The front window of a field robot needs a frame that fills an opening in the painted aluminium shell and clamps the pane behind it. The datum is the window's centre on the shell's inner face. The shell is 2 mm thick, and its opening is 390.6 × 48.6 mm with 13.3 mm corners. Eight M3 screws come through it from the front, 69 and 200 mm to each side and 28 mm above and below. The acrylic pane, 414 × 68 × 3 mm, lies behind on a sponge gasket. Sealing adhesive between frame and shell keeps the rain out. At least 350 × 28 mm must stay open, so that the camera sees out and the front reads as one dark band. The shell is flat for 208 mm to each side, and lamp flanges begin 37 mm below the centre. It stands in full sun, rain and mud, up to 50 °C warmer than when fitted. Thirty a year.

Sun decides the material: ASA keeps its colour and toughness outdoors. Thirty a year will not pay for a mould, so the frame is milled from plate.

It goes in from behind. A 4 mm flange of 414 × 68 mm, as large as the pane, bears on the shell's inner face within its flat part and above the lamps. A nose of 389 × 48 mm passes through the opening and stands 3 mm proud, with its front edge rounded to 2 mm. The window in it is 370 × 32 mm.

ASA grows about 0.07 mm more than aluminium per metre and degree. At the outer screws, 200 mm from the centre, 50 °C makes 0.7 mm. The screw holes are therefore 4.5 mm, which gives an M3 screw 0.75 mm each way.

The nose needs room too. At 50 °C it grows 0.7 mm more than the shell at each end. A nose of 390 mm would have only 0.3 mm there, touch the shell after about 20 °C and perhaps bow. It is therefore 389 mm long, which leaves 0.8 mm. Whether the frame then stays flat, and the adhesive under its flange tight, has to be tested in the sun.

The part in build123d (millimetres):

```python
"""Bezel. Comes through the shell from behind."""

from build123d import *

def corners(x, y, centre=(0, 0)):
    """The four points (±x, ±y) about a centre."""
    return [(centre[0] + a * x, centre[1] + b * y) for a, b in ((1, 1), (-1, 1), (-1, -1), (1, -1))]


SHELL_T = 2
BEZEL = (389, 48, 13)  # 0.8 of room at each end of the shell's opening, as it grows 0.7 more than the shell
WINDOW = (370, 32, 5)
BEZEL_PROUD = 3
PANE = (414, 68, 4)
BEZEL_T = 4
PANE_HOLE = 4.5  # pane and bezel grow more than the shell, and slide round their M3 screws
WINDOW_SCREWS = [(x, z) for x in (-200, -69, 69, 200) for z in (-28, 28)]
CUT = Mode.SUBTRACT
FLAT = Plane.XY


def outline(plane, points):
    """A closed outline through (x, y) or (x, y, corner radius)."""
    with BuildSketch() as sketch:
        Polygon(*[p[:2] for p in points], align=None)
        for x, y, radius in (p for p in points if len(p) > 2 and p[2]):
            fillet(sketch.vertices().sort_by_distance((x, y, 0))[0], radius)
    return plane * sketch.sketch


def oblong(width, height, radius=0, centre=(0, 0)):
    return [(*p, radius) for p in corners(width / 2, height / 2, centre)]


def slab(plane, points, thickness, mode=Mode.ADD):
    """Extrudes an outline along its plane's normal."""
    extrude(outline(plane, points), thickness, dir=plane.z_dir, mode=mode)


def bosses(plane, points, d, height, mode=Mode.ADD):
    with BuildSketch(plane) as sketch:
        with Locations(*points):
            Circle(d / 2)
    extrude(sketch.sketch, height, dir=plane.z_dir, mode=mode)


def holes(plane, points, d, depth):
    """Plain holes along the plane's normal."""
    bosses(plane, points, d, depth, CUT)


with BuildPart() as part:
    slab(FLAT, oblong(*BEZEL), SHELL_T + BEZEL_PROUD)
    fillet(part.edges().group_by(Axis.Z)[-1], 2)
    slab(FLAT, oblong(*PANE), -BEZEL_T)
    slab(FLAT.offset(-BEZEL_T), oblong(*WINDOW), BEZEL_T + SHELL_T + BEZEL_PROUD, CUT)
    holes(FLAT, WINDOW_SCREWS, PANE_HOLE, -BEZEL_T)

result = part.part
```
